Each jaw of a robot's bag gripper swings on a 25 mm shaft, and this block carries one end of it. The shaft runs in a flanged bronze bush, 30 mm outside and 24 long, pressed in from one side. Its axis lies 35 mm below the underside of a flat bar 50 mm wide, through which two M8 screws, 32 mm apart across the shaft, come down from above. A swinging arm passes 3 mm from the block's outer face, where the bush's 2.5 mm flange also sits. The air cylinder and bag load each block with about 1 kN. The gripper should be light, and works in dust. With four in each gripper, 1,600 are needed a year.

One kilonewton is little for a block this size, so lightness and cheap machining decide. I mill it from 6061-T6 bar.

The bush sets the thickness: 24 mm supports its whole length, and on the 25 mm shaft the pressure is 1,000 / (25 x 24) = 1.7 MPa. Outward, the arm leaves no room for more.

In outline the block is 50 mm wide like the bar, flat on top and rounded below with 24 mm corners. That leaves 10 mm beside and under the 30 mm bore. Two such walls carry the load at about 2 MPa.

The M8 threads are 16 mm deep, two diameters, as suits aluminium. Their drill holes end nearly 5 mm from the bore, so the pressed bush does not bulge into them. The block is symmetrical, so one part serves both ends of both jaws.

The part in OpenSCAD (millimetres):

```openscad
// Bearing block.

$fn = 96;
eps = 0.01;

TOP_PLATE = [350, 230, 20];
BEAM_SIZE = [40, 450, 90];
BAR_SIZE = [414, 50, 12];
BAR_TOP = -TOP_PLATE[2] - BEAM_SIZE[2];
JAW = [200, -157];
BLOCK_SCREWS = [-16, 16];
BLOCK_TOP = BAR_TOP - BAR_SIZE[2] - JAW[1];
BLOCK_WIDTH = 50;
BLOCK_RADIUS = 24;
BLOCK_THICK = 24;
JAW_BUSH = 30;

SCREW = 8;
SCREW_PITCH = 1.25;
SCREW_DEPTH = 16;


module block_rim() {
    side = BLOCK_WIDTH / 2;
    middle = BLOCK_RADIUS - side;  // height of the lower corners' centres
    hull() {
        for (x = [middle, -middle])
            translate([x, middle]) circle(r = BLOCK_RADIUS);
        translate([-side, middle]) square([BLOCK_WIDTH, BLOCK_TOP - middle]);
    }
}

// A tapped hole that goes down from z = 0.
module tapped_hole(d, pitch, depth) {
    run_out = 3 * pitch;  // how much deeper than its tap a blind hole is drilled
    translate([0, 0, -depth]) cylinder(d = d, h = depth + eps);
    translate([0, 0, -depth - run_out]) cylinder(d = d - pitch, h = run_out + eps);
}

module bearing_block() {
    difference() {
        linear_extrude(BLOCK_THICK, center = true) block_rim();
        cylinder(d = JAW_BUSH, h = BLOCK_THICK + 2 * eps, center = true);
        for (x = BLOCK_SCREWS)
            translate([x, BLOCK_TOP, 0]) rotate([-90, 0, 0])
                tapped_hole(SCREW, SCREW_PITCH, SCREW_DEPTH);
    }
}

bearing_block();
```
